- Job: lead landing loads from a plywood plate, which carries the wheel legs, into a drone's 1.5 mm plastic skin. The plate passes out through a slot in the skin, whose cut edge must not carry the load.
- Datum: the aircraft's centre plane, the front frame's rear face, and the plate's top there; x to port, y aft, z up.
- The plate's top falls 7 degrees towards the rear. The rear frame's front face is at y = 138.
- The skin's inner face meets the plate at about x = 66 in front, 70 half-way and 68 at the rear. At z = 30 it is at x = 86 in front and 95 at the rear.
- Four nuts stand on the plate at x = 60.5, y = 12, 32, 81 and 101. Their bases are 14 mm across and 1 mm thick.
- A tray's edge is at x = 60, from z = 16 to 19.
- Load: 525 N from one wheel.
- Dry inside, outdoor temperatures. 200 a year.

The piece has to fit a sloping plate, a curved skin and two frames at once. Printing in PA12 gives all four faces directly, and 200 a year wouldn't pay for a mould.

It is an angle: a 5 mm foot on the plate, starting at x = 42, and a 3 mm wall up the skin to z = 30. End walls 5 mm thick close it and are bonded to both frames, so load also leaves through them. The gap between the frames is 138 mm. A piece of that length would leave nothing for glue, and a PA12 print of it can come out 0.4 mm over. Each end therefore stands 0.3 mm short of its frame: the piece is 137.4 mm long, and one that comes out 0.4 mm over still leaves (138 − 137.8) / 2 = 0.1 mm for glue at each end.

The wall covers at least 137.4 × 30 = 4,122 mm² of skin. If all 525 N went through that bond, it would see 0.13 MPa. The slot's edge is thus relieved between the frames, except at the foremost nut. The recesses for the four nuts are round, as their bases are: square ones that ran out through the wall's foot would leave nothing behind the lowest 1.5 mm of skin over 4 × 15 = 60 mm. Three of the round ones leave at least 0.8 mm of wall at its foot. The foremost nut's base reaches x = 67.5, where the skin meets the plate at about 67.2: its rim must be filed back 0.5 mm there, and its recess still breaks through. As drawn the opening is about 7 mm long and 0.8 mm high; as the edges there are too thin to print, it can come out 10 mm long and 1.5 mm high. It must be filled flush with thickened epoxy, kept out of the nut's thread, before the skin goes on.

The recesses, 15 mm across and 1.5 mm high, let the foot bridge the nuts; 3.5 mm of foot remains above them. The inner side is cut back to x = 62 from just under the tray upward, which leaves the tray 2 mm at its edge.

CAD program (FreeCAD, mm):

```python
"""Port gear doubler. The brief's datum lies at y = 228, z = -78.3 here; the axes point the same way."""

import math
import FreeCAD as App
import Part
from FreeCAD import Vector

GLUE = 0.1
PLY_3 = 3
PLY_9 = 9
PLY_12 = 12
HULL = [(160, 84, -86, 72, 0, 2.7, 2.5), (250, 95, -102, 87, 5, 3.1, 3.0), (375, 100, -114, 97, 10, 3.4, 3.2),
        (520, 100, -117, 90, 10, 3.6, 3.2), (700, 88, -101, 76, 10, 4, 3.2), (800, 78, -89, 76, 10, 4, 3.3),
        (900, 68, -76, 71, 10, 4, 3.4), (1100, 48, -53, 59, 12, 4, 3.4), (1300, 31, -32, 48, 14, 4, 3.4),
        (1500, 14, -19, 37, 12, 4, 3.4)]
NOSE_Y = HULL[0][0]
TAIL_END_Y = 1503
HULL_STATIONS = range(NOSE_Y - 50, TAIL_END_Y + 50, 50)
HULL_WALL = 1.5
SEAM_DRAFT = 0.06  # the halves lean 3.4 degrees at the seam
LINING = HULL_WALL + GLUE  # what is bonded inside the shell lies this far in
GEAR_FORMER_Y = 219
FRONT_FORMER_Y = 366
TRAY_Z = -59
TRAY_HALF = 60
DOUBLER_T, DOUBLER_FOOT, DOUBLER_TOP_Z = 3, (42, 5), -48  # the foot begins so far from the middle, and is so thick
DOUBLER_GAP = 0.3  # at each end, for glue and the print's tolerance
GEAR_Y = 290
GEAR_Z = -98
GEAR_TILT = 7
LEG_BOLT_X, LEG_BOLT_YS = 60.5, (-52, -32, 18, 38)


def sin(angle):
    return math.sin(math.radians(angle))


def cos(angle):
    return math.cos(math.radians(angle))


def slab(x0, x1, y0, y1, z0, z1):
    return Part.makeBox(x1 - x0, y1 - y0, z1 - z0, Vector(x0, y0, z0))


def blend(rows, s):
    """The row at s, on curves that pass through the given rows and never overshoot them."""
    rates = [[(v - u) / (b[0] - a[0]) for u, v in zip(a, b)] for a, b in zip(rows, rows[1:])]
    slopes = [rates[0], *([2 * p * q / (p + q) if p * q > 0 else 0 for p, q in zip(a, b)] for a, b in zip(rates, rates[1:])), rates[-1]]
    if not rows[0][0] <= s < rows[-1][0]:
        end = 0 if s < rows[0][0] else -1
        return [a + p * (s - rows[end][0]) for a, p in zip(rows[end], slopes[end])]
    k = max(i for i, r in enumerate(rows) if r[0] <= s)
    h = rows[k + 1][0] - rows[k][0]
    t = (s - rows[k][0]) / h
    return [(1 + 2 * t) * (1 - t) ** 2 * a + t * (1 - t) ** 2 * h * p + t * t * (3 - 2 * t) * b + t * t * (t - 1) * h * q
            for a, b, p, q in zip(rows[k], rows[k + 1], slopes[k], slopes[k + 1])]


def curve(points):
    spline = Part.BSplineCurve()
    spline.interpolate(Points=points, Parameters=[float(k) for k in range(len(points))])
    return spline.toShape()


GEAR = App.Placement(Vector(0, GEAR_Y, GEAR_Z), App.Rotation(Vector(1, 0, 0), -GEAR_TILT))


def hull_point(y, turn):
    _, half, keel, crown, mid, above, below = blend(HULL, y)
    c, s = abs(cos(turn)), sin(turn)
    n, high = (above, crown - mid) if s > 0 else (below, mid - keel)
    r = (c ** n + abs(s) ** n) ** (-1 / n)
    return Vector(half * r * c, y, mid + (high - SEAM_DRAFT * half * r * c) * r * s)


def hull_section(y, inset=0):
    """The outline at y, inset from the skin."""
    points = []
    for k in range(-8, 9):
        turn = k * 90 / 8
        along = (hull_point(y, min(turn + 0.5, 90)) - hull_point(y, max(turn - 0.5, -90))).normalize()
        point = hull_point(y, turn) + Vector(-along.z, 0, along.x) * inset
        points.append(point - along * (point.x / along.x) if abs(k) == 8 else point)
    return Part.Wire([curve(points), curve([Vector(-p.x, p.y, p.z) for p in reversed(points)])])


def hull(inset=0):
    return Part.makeLoft([hull_section(y, inset) for y in HULL_STATIONS], True, False, False, 8)


def hull_between(inset, y0, y1, z0=-150, z1=150, x0=-150, x1=150):
    return hull(inset).common(slab(x0, x1, y0, y1, z0, z1)).Solids[0]


def space_above(plane, height=0):
    """A block that covers all of the doubler's room from this height over the plane."""
    return slab(-200, 200, -200, 200, height, height + 200).transformed(plane.toMatrix())


BOND_M4 = (4, 8, 14, 1, 5.3)

(foot_x, foot), floor = DOUBLER_FOOT, GEAR * App.Placement(Vector(0, 0, PLY_12), App.Rotation())
front, back = GEAR_FORMER_Y + PLY_9 + DOUBLER_GAP, FRONT_FORMER_Y - DOUBLER_GAP

doubler = hull_between(LINING, front, back, z1=DOUBLER_TOP_Z, x0=foot_x)
doubler = doubler.common(space_above(floor))
doubler = doubler.cut(hull_between(LINING + DOUBLER_T, front + foot, back - foot).common(space_above(floor, foot)))

tray_x, tray_z = TRAY_HALF + 2, TRAY_Z - PLY_3 - 1
doubler = doubler.cut(slab(-tray_x, tray_x, front - 10, back + 10, tray_z, tray_z + 30))  # clears the nose tray

for y in LEG_BOLT_YS:
    recess = Part.makeCylinder(BOND_M4[2] / 2 + 0.5, BOND_M4[3] + 0.5, Vector(LEG_BOLT_X, y, 0))
    doubler = doubler.cut(recess.transformed(floor.toMatrix()))  # bridges the captive nuts; round, to spare the wall's foot

result = doubler.removeSplitter()
Part.show(result)
```
